One cam turns a piston's stroke into the radial travel of three jaws, 120° apart. Datum: centre line at the guide's front face, cam fully back; it moves 5.3 forward. Sizes in mm.
- Jaw slots follow a slope through the datum, running outward and back at 40° to the axis. Square to it: lips 2 thick with a 4.4 gap, then a slot 4 high and 8 wide.
- Guide: centre bore 20; pockets 8 wide to radius 19, 12.7 deep.
- End plate's rear face at depth 1.5.
- Body: bore 16 and a U-cup seal round the stem.
- Piston: socket 16, floor at 34.8, with an O-ring.
- Tube: 7.5 nose through the centre; M10 x 1 thread, 11 long, ending 2 ahead of that floor.
- Thrust at 6 bar: 452 N forward, 362 N back.
- No grinding in undercuts; 1,000 a year.

Sliding under load on steel jaws calls for a hard surface, so the cam is C45: turned, its arms milled, then induction hardened. The T-heads are finished before hardening because nothing can grind them afterwards. Ribs 3.85 mm thick in 4 mm slots leave play for distortion, and the 3.6 mm webs pass the 4.4 mm gap.

The stem runs in a seal, so it is ground to 15.91 mm and hard chromed to 15.94. A 20° taper on its end lets it enter seal and O-ring without cutting them.

The head is 5 mm thick and starts 7.2 mm deep. Fully forward it stops 0.4 mm behind the end plate; fully back it clears the pocket floor by 0.5 mm. The arms reach radius 16 and join the hub with 3.5 mm fillets. The rear edges of the ribs are bevelled to lead into the jaws. A 7.7 mm bore clears the tube's nose, and the thread goes 14.5 mm deep so that the tube never bottoms.

The model, in build123d:

```python
"""Cam. Origin: the front face."""

import math
from build123d import *

STROKE = 5.3  # of the piston: the jaws' stroke and the play of wedge and slides
RUN = 0.06  # play of a sliding fit, taken off the shaft
STEM_CHROME = 0.015
LEAD = 0.5  # lead-in chamfer
EDGE = 0.2  # broken edge
PITCH = {2: 0.4, 2.5: 0.45, 3: 0.5, 4: 0.7, 5: 0.8, 10: 1}  # M10 is the fine thread
TAP_RUNOUT = 3  # pitches of core hole under a blind thread
GUIDE_L = 15
WEDGE_ANGLE = 50  # to the front face
LIP_T, HOOK_T, WEDGE_RELIEF = 2, 4, 0.6
WEB_W = 3.6
HOOK_W = 7.4
HOOK_PLAY = 0.15  # off the rib; ribs and slots are milled to size, and this leaves room for the quench
CAM_Z, HEAD_D, HEAD_T, ARM_ROOT = 7.2, 32, 5, 3.5  # CAM_Z: its front under the guide's face
HUB_D, STEM_D, CAM_BORE, CAM_THREAD_DEPTH = 17, 16, 7.7, 14.5
WALL = 10
SEAL_LEAD = (0.4, 1.1)  # 20 degree lead-in for a seal: radial, axial
SOCKET_DEPTH = 4.5
TUBE_THREAD = 10
PISTON_Z = GUIDE_L + WALL + STROKE
CAM_L = PISTON_Z + SOCKET_DEPTH - CAM_Z
STEM_GROUND = STEM_D - RUN - 2 * STEM_CHROME
RIB_UNDER, RIB_OVER = LIP_T + HOOK_PLAY / 2, LIP_T + HOOK_T - HOOK_PLAY / 2  # from the wedge's slope
UP = (Align.CENTER, Align.CENTER, Align.MIN)
DOWN = (Align.CENTER, Align.CENTER, Align.MAX)


def polar(r, angle):
    return r * math.cos(math.radians(angle)), r * math.sin(math.radians(angle))


def core_depth(d, depth):
    """How deep the core hole of a blind thread goes at its full diameter."""
    return depth + TAP_RUNOUT * PITCH[d]


def point(d):
    """Length of a 140 degree drill point."""
    return d / 2 * math.tan(math.radians(20))


def half_section(*outline):
    """The half section of a turned piece from its corners, as (diameter, z)."""
    with BuildSketch(Plane.XZ) as section:
        with BuildLine():
            Polyline([(d / 2, z) for d, z in outline], close=True)
        make_face()
    return section.sketch


def drilled(d, depth):
    """A blind hole, down from the current places, with the drill's point."""
    Cylinder(d / 2, depth, align=DOWN, mode=Mode.SUBTRACT)
    with Locations((0, 0, -depth)):
        Cone(0, d / 2, point(d), align=DOWN, mode=Mode.SUBTRACT)


def countersunk(d):
    """A 90 degree countersink, d across, at the current places."""
    Cone(0, d / 2, d / 2, align=DOWN, mode=Mode.SUBTRACT)


def tapped(d, depth):
    """A blind thread, down from the current places, on its core hole."""
    Cylinder(d / 2, depth, align=DOWN, mode=Mode.SUBTRACT)
    drilled(d - PITCH[d], core_depth(d, depth))
    countersunk(d + 2 * EDGE)


def wedge_plane(x, z):
    """The wedge's slope through (x, 0, z): its own x runs outward and back, its z outward and forward."""
    c, s = polar(1, WEDGE_ANGLE)
    return Plane(origin=(x, 0, z), x_dir=(c, 0, -s), z_dir=(s, 0, c))


def cam_head():
    """The outline of the three arms; the first points along x."""
    with BuildSketch() as head:
        Circle(HUB_D / 2)
        with PolarLocations(0, 3):
            Rectangle(HEAD_D, HOOK_W, align=(Align.MIN, Align.CENTER))
        fillet([v for v in head.vertices() if math.hypot(v.X, v.Y) < STEM_D], ARM_ROOT)
        Circle(HEAD_D / 2, mode=Mode.INTERSECT)
    return head.sketch


radial, axial = SEAL_LEAD
with BuildPart() as cam:
    revolve(half_section((0, 0), (STEM_GROUND, 0), (STEM_GROUND, axial - CAM_L), (STEM_GROUND - 2 * radial, -CAM_L), (0, -CAM_L)), Axis.Z)
    extrude(cam_head(), amount=HEAD_T, dir=(0, 0, -1))
    with PolarLocations(0, 3), Locations(wedge_plane(0, CAM_Z)):
        with Locations((0, 0, RIB_OVER)):  # outer ramp
            Box(2 * HEAD_D, 2 * HOOK_W, HEAD_T, align=UP, mode=Mode.SUBTRACT)
        with Locations(*[(0, side * (WEB_W + STEM_D) / 2, -WEDGE_RELIEF) for side in (-1, 1)]):  # grooves under the ribs
            Box(2 * HEAD_D, STEM_D, WEDGE_RELIEF + RIB_UNDER, align=UP, mode=Mode.SUBTRACT)
    rear = cam.edges().filter_by_position(Axis.Z, -HEAD_T, -HEAD_T)
    chamfer([edge for edge in rear if math.hypot(edge.center().X, edge.center().Y) > HEAD_D / 2 - HOOK_T / 2], LEAD)  # lead-ins round the ribs' ends
    Hole(CAM_BORE / 2, CAM_L)
    with Locations(Location((0, 0, -CAM_L), (180, 0, 0))):
        tapped(TUBE_THREAD, CAM_THREAD_DEPTH)

result = cam.part
```
